Please design the front closure of our robot fish's hull. The bay behind it is flooded, so it holds no pressure, but it takes the bumps that reach the nose.

Datum is its front face, on the hull axis. It fits over a PVC tube 120 mm outside, bored to 113 mm at the end, which stops against it from behind. A foam sleeve 132 mm across butts against its rear edge 65 mm behind the datum, and the outside should run on flush. A hollow nose, 92 mm outside with a 3 mm wall, sits centred on the front. A 14 mm water pipe on the axis is pushed through from behind, blind, when the insert slides in. Both the bay and the nose must fill and drain by themselves, with no air trapped at the top. Fresh water, 10 to 35 °C. We need one.

The cap joins a PVC tube, so it is PVC as well: the two bond well and grow alike with heat. For one piece, turning from bar is the direct way.

The outside is 132 mm and the length 65 mm, to meet the foam. A bore of 120.6 mm leaves 0.3 mm all round for glue, over 60 mm of tube, and the front wall is 5 mm. A recess 92.2 mm across and 1.5 mm deep centres the nose.

The pipe's hole is 15.5 mm, widened to 21 mm on the inside so that the pipe finds its way in unseen. Four 7 mm flood holes lie on a 53.5 mm radius, which is outside the nose. Two 5 mm holes at 41 mm radius, top and bottom, open into the nose: air leaves through the upper one and water through the lower. On radii of 52 and 39 mm the upper holes would end 1 mm below the top of the tube's bore and 1.5 mm below that of the nose, and about 3 ml of air would stay trapped. So their edges, at 57 and 43.5 mm, reach 0.5 mm past the tube's 56.5 mm and the nose's 43 mm, which also covers the 0.3 mm that the tube can sit off centre in its glue.

The model, in build123d:

```python
"""Head cap: z runs aft from its front face, y is up."""

from functools import cache
from math import cos, radians, sin
from build123d import *

CAP_D, CAP_L, CAP_WALL, CAP_BORE, CAP_EDGE, CAP_MOUTH = 132, 65, 5, 120.6, 3, 1
BLEND_L, BLEND_D = 24, 124
FLOOD_D, FLOOD_R = 7, 53.5  # the edge passes the tube's bore, so that no air stays above it
NOSE_D = 92
NOSE_SEAT = 1.5
NOSE_VENT_D = 5
NOSE_VENT_R = 41  # likewise past the inside of the nose's wall
PIPE_HOLE = 15.5
PIPE_FUNNEL = 21
UP, DOWN = (Align.CENTER, Align.CENTER, Align.MIN), (Align.CENTER, Align.CENTER, Align.MAX)
CUT = Mode.SUBTRACT


def polar(r, *angles):
    return [(r * cos(radians(a)), r * sin(radians(a))) for a in angles]


def facing(point, outward):
    """A place on a face, with z out of it."""
    return Location(Plane(point, z_dir=outward))


def disc(d, z0, z1, mode=Mode.ADD):
    with Locations((0, 0, min(z0, z1))):
        Cylinder(d / 2, abs(z1 - z0), align=UP, mode=mode)


def holes(places, d, depth, sink=0):
    """Holes down from each place; sink is the diameter of a 90 degree countersink."""
    with Locations(*places):
        Cylinder(d / 2, depth, align=DOWN, mode=CUT)
        if sink:
            Cone(d / 2, sink / 2, (sink - d) / 2, align=DOWN, mode=CUT)


def on(z, points):
    return [(x, y, z) for x, y in points]


def under(z, points):
    return [facing((x, y, z), (0, 0, -1)) for x, y in points]


def rim(part, d, z):
    """The circular edge of that diameter at that height."""
    return [e for e in part.edges().filter_by(GeomType.CIRCLE) if abs(e.radius - d / 2) < 1e-4 and abs(e.arc_center.Z - z) < 1e-4 and abs(e.normal().Z) > 0.99]


@cache
def cap_blank(blend=BLEND_L):
    with BuildPart() as cap:
        disc(CAP_D, 0, CAP_L)
        if blend:
            with Locations((0, 0, CAP_L)):
                Cone(CAP_D / 2, BLEND_D / 2, blend, align=UP)
        else:
            chamfer(rim(cap, CAP_D, CAP_L), CAP_MOUTH)
        disc(CAP_BORE, CAP_WALL, CAP_L + blend, CUT)
        fillet(rim(cap, CAP_D, 0), CAP_EDGE)
        chamfer(rim(cap, CAP_BORE, CAP_L + blend), CAP_MOUTH)
    return cap.part


with BuildPart() as cap:
    add(cap_blank(0))
    disc(NOSE_D + 0.2, 0, NOSE_SEAT, CUT)
    holes(on(CAP_WALL, [(0, 0)]), PIPE_HOLE, CAP_WALL, PIPE_FUNNEL)
    holes(under(0, polar(FLOOD_R, 0, 90, 180, 270)), FLOOD_D, CAP_WALL)
    holes(under(0, polar(NOSE_VENT_R, 90, 270)), NOSE_VENT_D, CAP_WALL)

result = cap.part
```
